At the tip of a conical spiral aerial, each of two brass arms must be connected to its terminal. Design that connection. There are two aerials on each spacecraft, so eight pieces a year.

Take the cone's axis as datum. The terminals are 2 mm pins, 3.5 mm to either side of the axis, and stand 3 mm out of a flat face, the end of a 12 mm brass balun. The arms pass at that same height on opposite sides; the inner face of each is 17.6 mm from the axis. They are bonded to the cone, which is PA12; the balun stands inside it and is fixed only at the cone's foot, 550 mm below. The two connections must not touch each other.

The aerial handles up to 40 W at 769 to 922 MHz, about 0.9 A into 50 ohm. Both joints have to survive launch vibration and -40 to 70 °C.

At these frequencies a short, wide strip is better than a wire: it has less inductance, and its shape repeats from aerial to aerial. Flat tinned copper braid is such a strip. It solders readily to pin and arm, and gives way when they move.

The tab is a 20 mm length of braid, 5 mm wide and 0.5 mm thick. It starts 1 mm from the axis, so two opposite tabs keep 2 mm apart. A 2.1 mm hole fits over the pin with 0.05 mm all round for solder, and 1.45 mm of metal remains on its three near sides.

The outer end is turned up by 2 mm and leans with the arm's inner face. It is less than 0.1 mm away at its edges and 0.25 mm in the middle, and solder fills the joint over the full width.

Both ends are tinned before the braid is cut and punched, so that no loose strand can bridge the 2 mm to the other tab. The braid is then bent over a form, which gives every tab the same shape.

Laid straight on the balun's brass end, the two tabs would short the terminals. A PTFE disc 16 mm across and 0.5 mm thick, with two 2.1 mm holes for the pins, therefore goes under them. It reaches 2 mm past the brass all round, and leaves 2.5 mm of each pin for the tab and its solder. One disc serves both tabs, so four are needed a year.

A plain brass strip of the same size would be too stiff for the cold. From 20 to -40 °C the PA12 cone shrinks by up to 2.6 mm more than the balun (550 mm x 60 K x 80e-6 per K). Over its 13 mm of free length the strip would need some 2500 MPa to follow elastically, and brass yields at about 400, so the solder joints would crack. The braid has a ridge 3 mm high instead, in which 8.2 mm of it bridge 6 mm. At -40 °C that bridge needs 6.5 mm (the root of 6² + 2.6²). At 70 °C, when the cone has grown by 2.2 mm more than the balun, it needs 6.4 mm. Solder would stiffen the ridge, so a metal clip across it draws off the heat and keeps solder out while the ends are joined.

CAD program (CadQuery, mm):

```python
"""Feed tab."""

import cadquery as cq

AERIAL_R = 102
AERIAL_TIP_R = 18
AERIAL_H = 550
SPIRAL_BOND = 0.1
DISC_T = 0.5  # PTFE disc between the balun's end and the tabs
TAB_Z = AERIAL_H + 3 + DISC_T
TAB_START = 1
TAB_W = 5
TAB_T = 0.5  # flat tinned copper braid
TAB_BEND = 0.5
TAB_RISE = 2  # turned up against the arm
RIDGE_FROM, RIDGE_TO, RIDGE_H = 7, 13, 3  # slack, kept free of solder
ARM_GAP = 0.25  # in the middle of the flat end; its edges come nearer to the round arm
TERMINAL_R = 3.5
TERMINAL_D = 2
AERIAL_APEX = AERIAL_H * AERIAL_R / (AERIAL_R - AERIAL_TIP_R)


def aerial_r(z, beyond=0):
    return AERIAL_R * (1 - z / AERIAL_APEX) + beyond, z


# The path runs in the middle of the braid's thickness; its last length leans with the cone
middle = TAB_T / 2
upturn = [(aerial_r(TAB_Z + z, SPIRAL_BOND - ARM_GAP - middle)[0], 0, z) for z in (middle, middle + TAB_RISE)]
ridge = [(RIDGE_FROM, 0, middle), ((RIDGE_FROM + RIDGE_TO) / 2, 0, middle + RIDGE_H), (RIDGE_TO, 0, middle)]

path = cq.Wire.makePolygon([cq.Vector(*p) for p in [(TAB_START, 0, middle), *ridge, *upturn]]).fillet(TAB_BEND)
terminal_hole = cq.Workplane("XY", origin=(TERMINAL_R, 0, 0)).circle(TERMINAL_D / 2 + 0.05).extrude(TAB_T, both=True)

tab = (
    cq.Workplane("YZ", origin=(TAB_START, 0, middle))
    .rect(TAB_W, TAB_T)
    .sweep(cq.Workplane(obj=path))
    .cut(terminal_hole)
)

result = tab
```
